A rotary table's servo motor sits on the tilt axis and swings with the head, inside the hollow journal wanted here.

Datum: the head's left face, z outward, x up and y to the front at tilt 0; positive tilt turns y upward. The face ends 50 mm from the axis at the front and 72 mm at the back. The head has an 80 mm recess, 3.3 mm deep, six M6 threads on a 92 mm circle, 20 degrees either side of front, bottom and back, and oily gear rooms up to 59 mm from the axis, at the top. The motor's face lies at z 12; it has a 70 mm spigot, four M6 screws on a 90 mm circle and corners 104 mm across. A fixed support holds a 125 mm lip seal at z 15 to 27 and a bearing of 120 mm bore at z 39 to 55, which takes 2,540 N.

A proximity switch at z 59.5 to 71.5, 61 mm below the axis, must lose its target 1 degree beyond the travel of −17 to +107 degrees. Air and a cable post (M5) attach 47 mm off-axis, air at the back and the post at the front. Coolant outside; 300 a year.

The motor's 104 mm corners set the size: a 108 mm bore leaves 2 mm round them, and the 120 mm journal then has a 6 mm wall. That is ample, as bending at the tube's root gives 2,540 N × 35 mm / 84,900 mm³ = 1 MPa.

It is turned from hollow C45 bar. The 125 mm seal land is induction hardened, then ground with journal, spigot and motor seat. A groove behind the bearing takes a circlip.

The 12 mm floor carries the motor, and six counterbored screws go through it from inside. A 74 mm recess round the motor's spigot holds an O-ring. The 164 mm flange reaches 23 mm past the gear rooms at the top. At the front the head's face ends 10 mm past its recess, so the sealed joint is only that wide there. Right through the floor, the cable post's hole would come out 0.5 mm from that edge, and coolant could creep along its thread to the motor. So this hole is blind: threaded 8 mm deep from inside, with 2 mm of floor left under it. Its core hole is 10 mm deep and needs a flat-ended drill, as an ordinary point would take 1.3 mm of that floor.

Two notches in the rim, 12 mm wide and 10 mm deep, have their near edges 126 degrees apart: the travel of 124 degrees and 1 degree at each end.

CAD program (OpenSCAD, mm):

```openscad
// Trunnion.

$fn = 192;
eps = 0.01;

EDGE = 0.5;    // chamfer on turned edges
PLAY = 0.03;   // clearance of a register, off the shaft
TIGHT = 0.03;  // interference of a bearing ring

function polar(r, angles) = [for (a = angles) r * [cos(a), sin(a)]];

RIM = 70;
TILT_LIMITS = [-18, 108];
MOTOR_SEAT = 12;
JOURNAL = 39;

// the register fits the head's recess; the motor's spigot fits SPIGOT_D
REGISTER_D = 80 - PLAY;
FLANGE_D = 164;
BODY_D = 125;
JOURNAL_D = 120 + TIGHT;
SPIGOT_D = 70;
RELIEF_D = 74;
RELIEF_Z = 10.8;
BORE_D = 108;
SEAT_EDGE = 0.1;

SNAP_GROOVE = [117.7, JOURNAL + 16, JOURNAL + 18.2];  // diameter, from, to
NOTCH = [12, 10];  // width, depth
NOTCHES = [for (a = TILT_LIMITS) 180 + a + sign(a) * NOTCH[0] / JOURNAL_D * 180 / PI];
CORNERS = [45:90:315];
TRUNNION_HOLES = polar(46, [70, 110, 160, 200, 250, 290]);
MOTOR_TAPS = polar(45, CORNERS);  // servo 80: circle 90, spigot 70
AIR_IN = 47;
TRUNNION_AIR = [[0, -AIR_IN]];
POST_TAP = [[0, AIR_IN]];

module section() {
    difference() {
        polygon([
            // outside, upwards
            [REGISTER_D / 2 - EDGE, -3],
            [REGISTER_D / 2, -3 + EDGE],
            [REGISTER_D / 2, 0],
            [FLANGE_D / 2 - EDGE, 0],
            [FLANGE_D / 2, EDGE],
            [FLANGE_D / 2, MOTOR_SEAT - EDGE],
            [FLANGE_D / 2 - EDGE, MOTOR_SEAT],
            [BODY_D / 2, MOTOR_SEAT],
            [BODY_D / 2, JOURNAL - EDGE],
            [BODY_D / 2 - EDGE, JOURNAL],
            [JOURNAL_D / 2, JOURNAL],
            [JOURNAL_D / 2, RIM - EDGE],
            [JOURNAL_D / 2 - EDGE, RIM],
            // bore, downwards
            [BORE_D / 2 + EDGE, RIM],
            [BORE_D / 2, RIM - EDGE],
            [BORE_D / 2, MOTOR_SEAT],
            [RELIEF_D / 2 + SEAT_EDGE, MOTOR_SEAT],
            [RELIEF_D / 2, MOTOR_SEAT - SEAT_EDGE],
            [RELIEF_D / 2, RELIEF_Z],
            [SPIGOT_D / 2 + SEAT_EDGE, RELIEF_Z],
            [SPIGOT_D / 2, RELIEF_Z - SEAT_EDGE],
            [SPIGOT_D / 2, -3 + EDGE],
            [SPIGOT_D / 2 + EDGE, -3]
        ]);
        translate([SNAP_GROOVE[0] / 2, SNAP_GROOVE[1]])
            square([5, SNAP_GROOVE[2] - SNAP_GROOVE[1]]);
    }
}

// Through holes in the flange, with a counterbore of sink = [diameter, depth]
module drill(points, d, sink = [0, 0]) {
    for (p = points) translate(p) {
        translate([0, 0, -eps])
            cylinder(d = d, h = MOTOR_SEAT + 2 * eps);
        if (sink[0] > 0)
            translate([0, 0, MOTOR_SEAT - sink[1]])
                cylinder(d = sink[0], h = sink[1] + eps);
    }
}

// Blind thread from inside, with a flat-ended core hole of core = [diameter, depth]
module blind_tap(points, d, depth, core) {
    for (p = points) translate(p) {
        translate([0, 0, MOTOR_SEAT - depth])
            cylinder(d = d, h = depth + eps);
        translate([0, 0, MOTOR_SEAT - core[1]])
            cylinder(d = core[0], h = core[1] + eps);
    }
}

module trunnion() {
    difference() {
        rotate_extrude() section();
        for (a = NOTCHES)
            rotate([0, 0, a])
                translate([0, -NOTCH[0] / 2, RIM - NOTCH[1]])
                    cube([70, NOTCH[0], NOTCH[1] + eps]);
        drill(TRUNNION_HOLES, 6.6, sink = [11, 6.5]);
        drill(MOTOR_TAPS, 6);
        drill(TRUNNION_AIR, 5);
        blind_tap(POST_TAP, 5, 8, core = [4.2, 10]);  // keeps coolant out
    }
}

trunnion();
```
